- What it does: the small knob by which a user spins the pressure handwheel of a heat press. It must turn freely in the fingers.
- Datum: the wheel's top face.
- It turns on a fixed steel sleeve, 8 mm outside, which stands 30 mm up from the datum.
- A screw head, 9.5 mm across and 3.7 mm high, sits on the sleeve and keeps the knob from coming off.
- Force: about 10 N sideways, as the wheel is turned only with the press open.
- Indoors, above a hot machine, touched with bare fingers.
- Yearly need: 4,000.

The fingers need a smooth, cool knob that cannot jam on its sleeve. Bakelite stays cool to the touch and can be pressed to shape in one go.

The knob is 33 mm high and 15 mm across at its belly, 19.8 mm up. Below that it curves in to 12 mm at the foot; above, it tapers slightly. The mould parts at the belly, so both halves release.

The bore is 8.4 mm at its inner end and opens to 9 mm at the foot. That gives running clearance on the 8 mm sleeve as well as draft for the core pin. A wider recess from the top takes the screw head. Its seat lies at 29.5 mm, half a millimetre short of the sleeve's length, so the screw clamps the sleeve and the knob stays free. The head stands slightly proud of the top.

The model, in OpenSCAD:

```openscad
// Crank grip.

$fn = 96;

CRANK_D = 15;
CRANK_H = 33;
CRANK_PIN_D = 8;
CRANK_PIN = 30;
CRANK_BELLY = 0.6 * CRANK_H;
CRANK_SEAT = CRANK_PIN - 0.5;

r = CRANK_D / 2;
bore = CRANK_PIN_D / 2 + 0.2;
belly = CRANK_BELLY;
seat = CRANK_SEAT;

belly_r = 200;
fillet_r = 1;
steps = 24;

// Points on an arc about c, from angle a to angle b
function arc(c, radius, a, b, first = 0, last = steps) =
    [for (i = [first:last])
        let (t = a + (b - a) * i / steps)
        c + radius * [cos(t), sin(t)]];

// Rounded outer edge at the top, tangent to the tapered side
taper = atan(0.3 / (CRANK_H - belly));
fillet_c = [
    r - 0.3 + fillet_r * tan(taper) - fillet_r / cos(taper),
    CRANK_H - fillet_r
];

// Bulging side from the foot up to the belly
lean = atan(1.5 / belly);
half = asin(norm([1.5, belly]) / 2 / belly_r);
belly_c = [r, belly] - belly_r * [cos(half - lean), sin(half - lean)];

module grip() {
    rotate_extrude()
        polygon(concat(
            [[r, belly]],
            arc(fillet_c, fillet_r, taper, 90),
            [
                [5.4, CRANK_H],
                [5.3, seat],
                [bore, seat],
                [bore + 0.3, 0],
                [r - 1.5, 0]
            ],
            arc(belly_c, belly_r, -half - lean, half - lean, 1, steps - 1)
        ));
}

grip();
```
